A trim piece closes the front left corner of a laboratory instrument. Sizes are in mm: x outwards from the centre line, y back from the front, z up from the bench. The front is upright to z 229, then leans back on a 1300 radius. Up to z 466 the door's edge is at x 199.5, with a corner radius of 10; above that it is at x 179. The door swings up about an axis at (y 37.5, z 487). A foam strip 4 wide at x 198 must seal behind the door's edge, 12 behind the front. The fascia ends below at z 209, its corner rounded at 20. The 1.5 thick side cover has its outside at x 220, and its front edge is an arc of radius 1050 from (y 23.5, z 209) to (y 57.5, z 472). The roof begins at y 57.5, with its top at z 497 and its corner rounded at 22. The side frame's outer face, at x 208.5, has M4 threads at (y 38, z 222) and (y 60, z 415). It is wiped with ethanol, and 100 are made a year.

At 100 a year a soft mould pays and a steel one does not, so the cheek is vacuum-cast in polyurethane, pulled sideways and painted.

The opening clears the door's edge by 1.5 mm, and by 1 mm beside its narrower top. Below that top, a 3 mm chamfer runs round its front edge; without it the door's upper edge would strike the cheek as it swings up. Behind the door's edge a 3 mm thick lip reaches in to x 196. It carries the foam strip and blocks the direct view through the gap. If it ended below the door's upper corner, at z 454, the gap round that corner would stay open to view, so the lip runs on round it to x 180, equally thick and reaching down to z 462.5 behind the door's upper edge.

The outer wall is 5 mm thick. Behind the seam a step lies just inside the cover's sheet, so the cover's edge lies over it and the joint shows no opening. Two tabs, 6.5 mm thick, bridge from the wall to the side frame and take the M4 screws in 5 mm holes; the spare millimetre lets the fitter even out the gaps. The outer corner is rounded at 20 mm in front and 22 mm on top, to match fascia and roof.

Cast solid, the cheek would be too thick in three places: its top would be a lump 40 mm wide, 29.5 mm high and about 30 mm deep, the post beside the door would be up to 13 mm thick, and the tabs would bring the outer wall to 11.5 mm. Polyurethane shrinks as it sets, so the painted faces would sink there. Top and post are therefore hollowed from behind to 5 mm walls, with a loose core that is drawn backwards; the housing hides the opening, and the fascia closes the post's open foot. The tabs would stand in the core's way, so they are cast apart and glued to the inside of the wall with epoxy. They start behind the rounded corner, where the wall is flat.

CAD program (build123d, mm):

```python
"""Left cheek."""

from build123d import *

HALF, DEPTH, TOP = 220, 610, 497
SILL, EAVE, GAP = 209, 472, 0.5
CORNER_R = 20
ROOF_R = 22
BOW_Z, BOW_R = 229, 1300  # above BOW_Z the front leans back on this radius
SEAM_Y, SEAM_R, ROOF_Y = 23, 1050, 57.5
SHEET = 1.5
DOOR_X = 199.5
STRIP_X = 179
SHOULDER_Z = 466
DOOR_R = 10
JAMB_IN = 12
FRAME_IN = 15.5
COVER_POST = 10
FRAME_OUT = HALF - SHEET - COVER_POST
TAB_X = 215
WALL = 5
CHEEK_SCREWS = [(38, 222), (60, 415)]
UP = (0, 0, 1)
RIGHT = (1, 0, 0)
BACK = (0, 1, 0)
BELOW = (Align.CENTER, Align.CENTER, Align.MAX)
CUT = Mode.SUBTRACT


def seats(way, level, points=((0, 0),)):
    """Places on a face that looks along way at that level; points give the other two coordinates."""
    k = [abs(v) for v in way].index(1)
    across = RIGHT if k == 2 else Vector(UP).cross(Vector(way))
    return [Plane((*p[:k], level, *p[k:]), across, way).location for p in points]


def holes(places, d, depth):
    with Locations(*places):
        Cylinder(d / 2, depth, align=BELOW, mode=CUT)


def block(x, y, z, mode=Mode.ADD):
    with Locations((min(x), min(y), min(z))):
        Box(*(abs(b - a) for a, b in (x, y, z)), align=Align.MIN, mode=mode)


def patch(u, v, r=0, mode=Mode.ADD):
    with Locations((sum(u) / 2, sum(v) / 2)):
        size = abs(u[1] - u[0]), abs(v[1] - v[0])
        RectangleRounded(*size, r, mode=mode) if r else Rectangle(*size, mode=mode)


def behind_front(depth):
    """All that lies deeper than this behind the bowed front."""
    with BuildPart() as room:
        with BuildSketch(Plane.YZ):
            with Locations((BOW_R, BOW_Z)):
                Circle(BOW_R - depth)
            patch((-10, DEPTH), (BOW_Z, TOP + 10), mode=Mode.INTERSECT)
            patch((depth, DEPTH), (0, BOW_Z))
        extrude(amount=HALF + 10, both=True)
    return room.part


def bowed(outline, near, far):
    """The layer between two depths behind the front, within an outline seen from the front."""
    return (extrude(Plane.XZ * outline, 100, dir=BACK, mode=Mode.PRIVATE) & behind_front(near)) - behind_front(far)


def before_seam(shift):
    """Seen from the side: what lies in front of the seam between cheek and cover, moved back by shift."""
    with BuildSketch(Plane.YZ) as area:
        with BuildLine():
            low, high = (SEAM_Y + shift, SILL), (ROOF_Y - GAP + shift, EAVE)
            Polyline(high, (high[0], TOP + 5), (-5, TOP + 5), (-5, 0), (low[0], 0), low)
            RadiusArc(low, high, SEAM_R)
        make_face()
    return area.sketch


def cheek_form(inset=0):
    """The cheek's outer form, not yet cut at the seam; set in by the wall, it is the core that hollows post and top."""
    inner, soffit = DOOR_X + 1.5 + inset, SHOULDER_Z + 1.5 + inset
    with BuildPart() as form:
        add(behind_front(inset))
        block((STRIP_X + 1 + inset, HALF - inset), (-5, 100), (SILL + GAP - inset, TOP + 5), Mode.INTERSECT)
        outer = form.faces().sort_by(Axis.X)[-1].edges()
        fillet([e for e in outer if e.center().Y < CORNER_R], CORNER_R - inset)
        with BuildSketch(Plane.XZ) as front:
            patch((0, HALF - inset), (0, TOP - inset))
            fillet(front.vertices().group_by(Axis.Y)[-1].sort_by(Axis.X)[-1], ROOF_R - inset)
            patch((-50, inner), (-50, soffit), DOOR_R + 1.5 + inset, CUT)
        extrude(amount=-100, mode=Mode.INTERSECT)
    return form.part


def make_right_cheek():
    inner, soffit = DOOR_X + 1.5, SHOULDER_Z + 1.5
    with BuildSketch() as lip:  # up beside the door and round its upper corner
        patch((-50, inner + 1), (-50, soffit + 1), DOOR_R + 2.5)
        patch((-60, DOOR_X - 3.5), (-60, SHOULDER_Z - 3.5), DOOR_R - 3.5, CUT)
        patch((STRIP_X + 1, HALF), (SILL + GAP, TOP), mode=Mode.INTERSECT)
    with BuildPart() as rebate:  # the cover's edge lies on it
        extrude(before_seam(6), HALF, dir=RIGHT)
        extrude(before_seam(-2), HALF, dir=RIGHT, mode=CUT)
        block((TAB_X, HALF - SHEET - 0.2), (0, 100), (SILL + GAP, SHOULDER_Z - 2), Mode.INTERSECT)
    with BuildPart() as cheek:
        add(cheek_form())
        extrude(before_seam(0), HALF, dir=RIGHT, mode=Mode.INTERSECT)
        opening = [e for e in cheek.edges() if STRIP_X + 2 < e.center().X < inner + 0.1 and SILL + 1 < e.center().Z < soffit + 0.1]
        chamfer([e for e in opening if e.bounding_box().max.Y < SEAM_Y], 3)
        add(behind_front(FRAME_IN - GAP) & Box(2 * FRAME_OUT, 200, 2 * (SHOULDER_Z - 1), mode=Mode.PRIVATE), mode=CUT)
        add(cheek_form(WALL), mode=CUT)  # the loose core, drawn backwards
        add([bowed(lip.sketch, JAMB_IN, FRAME_IN - GAP), rebate.part])
        for y, z in CHEEK_SCREWS:
            block((FRAME_OUT, TAB_X), (y - 24.5 if z > BOW_Z else CORNER_R + GAP, y + 8), (z - 9, z + 9))  # tabs, cast apart and glued in
        holes(seats(RIGHT, TAB_X, CHEEK_SCREWS), 5, TAB_X - FRAME_OUT)
    return cheek.part


result = mirror(make_right_cheek(), Plane.YZ)
```
